This part joins a rotor pod to the end of a drone arm, and closes the end with a lamp. Origin: the rotor's axis where it crosses the tube's axis; x points outward, z up.

- The arm tube, 40 mm outside, ends at x = 17. It has 2.7 mm holes through both sides at x = -21 and -3, level with its axis, to fix the rotor upright.
- The controller case has a flat underside at z = 23, 56 mm wide, from x = -88 to 38. Four M4 cap screws at (-34, ±22) and (12, ±22) come up from below and hold the whole pod.
- Leads pass up through a 14 mm hole at x = 24.
- The lamp has a 39.7 mm spigot, 14 mm long, that enters from x = 38. Its top is notched, 15 mm wide and round about x = 24, to let the leads past. Two M2.5 screws hold it at x = 28, from both sides.

The rotor lifts up to 260 N and twists by 10 N m about its axis. It must come off for service. Outdoors; 240 a year.

The section hardly changes along its length: a ring round the tube, a flat saddle above and a fin below. So I extrude it in 6063-T6. At 96 mm each, a year takes 23 m of profile, and machining is left to fits and openings.

The profile's 38.2 mm bore is opened to 40.1 mm from both ends. What remains is a shoulder that stops the tube. The barrel's wall is 2.75 mm over the tube.

A 1.5 mm slit in the fin, with three M4 screws, pinches 75 mm of tube. Friction alone could let the rotor tilt, so four M4 threads take pegs into the tube's holes.

The saddle is 53 mm wide and 6 mm thick. Its screws stand 22 mm out, where the barrel would block the key, so a 9 mm window is milled beside each. The key then just passes the tube. The fin stops short of both ends, and the slit short of the lamp's seat, which stays round.

The model, in build123d:

```python
"""Motor mount."""

from functools import cache
from math import acos, atan2, copysign, degrees, hypot, sin, tan
from build123d import *

TUBE_D = 40
TUBE_SEAT_D = TUBE_D + 0.1
SLEEVE_D = 46
ARM_TUBE_TO = 757
ROTOR_AT = 740
SLIT, LEAD_IN = 1.5, 0.5
CLEAR = {2.5: 2.9, 3: 3.4, 4: 4.5, 5: 5.5, 6: 6.4}
DOG_SCREW = (4, 5)
MOUNT_FROM, MOUNT_TO = -58, 38
BARREL_D, SADDLE_W, SADDLE_T = 45.6, 53, 6
FIN_W, FIN_Z, FIN_FROM, FIN_TO = 14, -36, -53, 13
MOUNT_PINCH = [(x, -29.5) for x in (-48, -20, 8)]
MOUNT_SAW = (50, 8, -43)
MOUNT_BORE, TUBE_STOP = 38.2, ARM_TUBE_TO - ROTOR_AT  # the extrusion's own bore stays as a shoulder
POD_SCREWS = [(x, y) for x in (-34, 12) for y in (-22, 22)]  # a key passes the tube
WINDOW_W, WINDOW_FLOOR = 9, 17
POD_PEGS_X, LAMP_SCREW_X = (-21, -3), 28
POD_WIRE_X = 24
POD_WIRE_D = 14
CASE_Z = SLEEVE_D / 2
LAMP_SPIGOT_L = 14
SIDE = Plane((0, 0, 0), x_dir=(1, 0, 0), z_dir=(0, -1, 0))  # sketches in x and z


def aim(point, way):
    """A frame at the point, with its z along the way."""
    return Location(Plane(point, z_dir=way))


def outline(*corners):
    """A face through corners (x, y), each rounded by its third number if it has one."""
    runs = []
    for before, corner, after in zip(corners[-1:] + corners[:-1], corners, corners[1:] + corners[:1]):
        here = Vector(corner[:2])
        if len(corner) == 2:
            runs.append([here])
            continue
        a, b = (Vector(before[:2]) - here).normalized(), (Vector(after[:2]) - here).normalized()
        half, r = acos(a.dot(b)) / 2, corner[2]
        runs.append([here + a * (r / tan(half)), here + (a + b).normalized() * (r / sin(half) - r), here + b * (r / tan(half))])
    edges = []
    for run, following in zip(runs, runs[1:] + runs[:1]):
        if len(run) == 3:
            edges.append(Edge.make_three_point_arc(*run))
        edges.append(Edge.make_line(run[-1], following[0]))
    face = Face(Wire(edges))
    return face if face.normal_at().Z > 0 else -face


def turned(*corners):
    """A solid of revolution about z, from corners (radius, z)."""
    with BuildPart() as body:
        revolve(Plane.XZ * outline(*corners), Axis.Z)
    return body.part


def bored(d, point, way, depth):
    return Solid.make_cylinder(d / 2, depth, Plane(point, z_dir=way))


def seat(d, mouth, way, depth):
    """A bore with a lead-in chamfer at its mouth."""
    return aim(mouth, way) * turned((0, 0), (d / 2 + LEAD_IN, 0), (d / 2, LEAD_IN), (d / 2, depth), (0, depth))


def saw_cut(saw, run):
    """The sketch of a slit: a saw of that diameter, fed in along the run up to its last centre."""
    d, x, y = saw
    with BuildSketch() as slit:
        with Locations((x + run[0] / 2, y + run[1] / 2)):
            SlotCenterToCenter(hypot(*run), d, rotation=degrees(atan2(run[1], run[0])))
    return slit.sketch


def mount_section():
    """The extruded section of the motor mount: sleeve, saddle and pinch fin."""
    with BuildSketch() as section:
        Circle(BARREL_D / 2)
        with Locations((0, CASE_Z - SADDLE_T / 2)):
            RectangleRounded(SADDLE_W, SADDLE_T, 1)
        with Locations((0, FIN_Z / 2)):
            RectangleRounded(FIN_W, -FIN_Z, 1.5)
        fillet(section.vertices().filter_by(lambda v: abs(hypot(v.X, v.Y) - BARREL_D / 2) < 0.01 and abs(v.Y) > 1), 0.6)
        Circle(MOUNT_BORE / 2, mode=Mode.SUBTRACT)
    return section.sketch


@cache
def make_motor_mount():
    under = -SLEEVE_D / 2
    with BuildPart() as mount:
        extrude(Plane.YZ.offset(MOUNT_FROM) * mount_section(), MOUNT_TO - MOUNT_FROM)
        add(seat(TUBE_SEAT_D, (MOUNT_FROM, 0, 0), (1, 0, 0), TUBE_STOP - MOUNT_FROM), mode=Mode.SUBTRACT)
        add(seat(TUBE_SEAT_D, (MOUNT_TO, 0, 0), (-1, 0, 0), LAMP_SPIGOT_L + 0.5), mode=Mode.SUBTRACT)
        for end, out in ((FIN_FROM, -30), (FIN_TO, 30)):
            extrude(SIDE * outline((end, -45), (end, under, 4.2), (end + out, under), (end + out, -45)), FIN_W, both=True, mode=Mode.SUBTRACT)
        extrude(SIDE * saw_cut(MOUNT_SAW, (-90, 0)), SLIT / 2, both=True, mode=Mode.SUBTRACT)
        for x, y in POD_SCREWS:
            with BuildSketch(Plane((x, copysign(WINDOW_FLOOR, y), 0), x_dir=(0, 0, 1), z_dir=(0, y, 0))):
                SlotOverall(2 * (CASE_Z - SADDLE_T) - 1, WINDOW_W)
            extrude(amount=10, mode=Mode.SUBTRACT)
            add(bored(CLEAR[4], (x, y, CASE_Z), (0, 0, -1), SADDLE_T + 1), mode=Mode.SUBTRACT)
        for x, z in MOUNT_PINCH:
            add(bored(CLEAR[4], (x, 0, z), (0, 1, 0), FIN_W), mode=Mode.SUBTRACT)
            add(bored(4, (x, 0, z), (0, -1, 0), FIN_W), mode=Mode.SUBTRACT)
        for x, d in (*[(x, DOG_SCREW[0]) for x in POD_PEGS_X], (LAMP_SCREW_X, 2.5)):
            add(bored(d, (x, -SLEEVE_D, 0), (0, 1, 0), 2 * SLEEVE_D), mode=Mode.SUBTRACT)
        add(bored(POD_WIRE_D, (POD_WIRE_X, 0, 0), (0, 0, 1), SLEEVE_D), mode=Mode.SUBTRACT)
    return mount.part


result = make_motor_mount()
```
